Riveted frames never come out exact. On the rover, a lift nut's block is bolted to the side of a chassis arm, but its position is really set by a guide rail on another frame. Whatever gap is left between arm and block has to be filled, or tightening the bolts will pull the guide crooked.

I expect gaps between 0.5 and 2 mm, 1 mm nominal. Measured from the arm's outer end: the arm is 25 mm high, the block covers its side from the end to 35 mm in, and two M5 screws pass at 9 and 28 mm, at mid-height. The block may shift a little on its screws while it is being set. Up to 800 N goes through the joint along the arm's height. Four corners, so four fitted a year.

The gap is known only at assembly, so this is a set of thicknesses with one outline: 5052-H32 sheet from 0.5 to 2 mm, drawn at the nominal 1 mm. The laser cuts the spare ones in the same job for almost nothing. Milling the blocks to suit would mean taking each corner apart again.

The outline is 35 x 25 mm, the whole area that arm and block share. A pair of washers would fill the gap too, but the block could then rock on them under 800 N.

The two holes are 6.6 mm for M5 screws. That lets the block find its place on the rail without the shim binding on a screw, and leaves metal all round. Corners have a 1 mm radius. It stays flat and plain, so the joint grips by friction on bare metal.

The model, in build123d:

```python
"""Lift shim. Fills what the riveted frames leave between an outrigger and its nut block; it is picked at assembly, from 0.5 to 2 thick.
The origin lies in the middle of the sheet, abreast of the lead screw's axis and at the arm's mid-height; x points outward, and the arm's outer end is at x = 20."""

from build123d import *

Z = Vector(0, 0, 1)
DOWN = (Align.CENTER, Align.CENTER, Align.MAX)
TUBE = 25
HALF = TUBE / 2
CLEAR = {3: 3.4, 4: 4.5, 5: 5.5, 6: 6.6, 8: 9}
OUTRIGGER_END = 250
NUT_BLOCK_BOLTS = (222, 241)
SHIM = 1
LIFT_POST_Y = 187.5
LIFT_OUT = LIFT_POST_Y + HALF
SCREW_Y = 230
TRACK_H = 15


def holes(d, spots, way=Z, depth=None):
    """Drills at each spot: right through along way, or depth deep behind the spot."""
    if spots := [Plane(Vector(s), z_dir=way) for s in spots]:
        with Locations(*spots):
            Cylinder(d / 2, depth or 400, align=DOWN if depth else Align.CENTER, mode=Mode.SUBTRACT)


def outline(points, r=0):
    """A flat figure through points, its corners rounded by r or by a point's third number."""
    face = Face(Wire.make_polygon([p[:2] for p in points]))
    face = face if face.normal_at().Z > 0 else -face
    for p in points:
        if radius := p[2] if len(p) > 2 else r:
            face = face.fillet_2d(radius, [face.vertices().sort_by_distance(p[:2])[0]])
    return face


def oblong(x, y, r=0):
    return outline([(x[0], y[0]), (x[1], y[0]), (x[1], y[1]), (x[0], y[1])], r)


def blank(figure, t, windows=()):
    """A plate of t about z = 0."""
    extrude(figure, amount=t / 2, both=True)
    for window in windows:
        extrude(window, amount=t, both=True, mode=Mode.SUBTRACT)


with BuildPart() as piece:
    blank(oblong((LIFT_OUT + TRACK_H - SCREW_Y, OUTRIGGER_END - SCREW_Y), (-HALF, HALF), 1), SHIM)
    holes(CLEAR[6], [(y - SCREW_Y, 0) for y in NUT_BLOCK_BOLTS])

result = piece.part
```
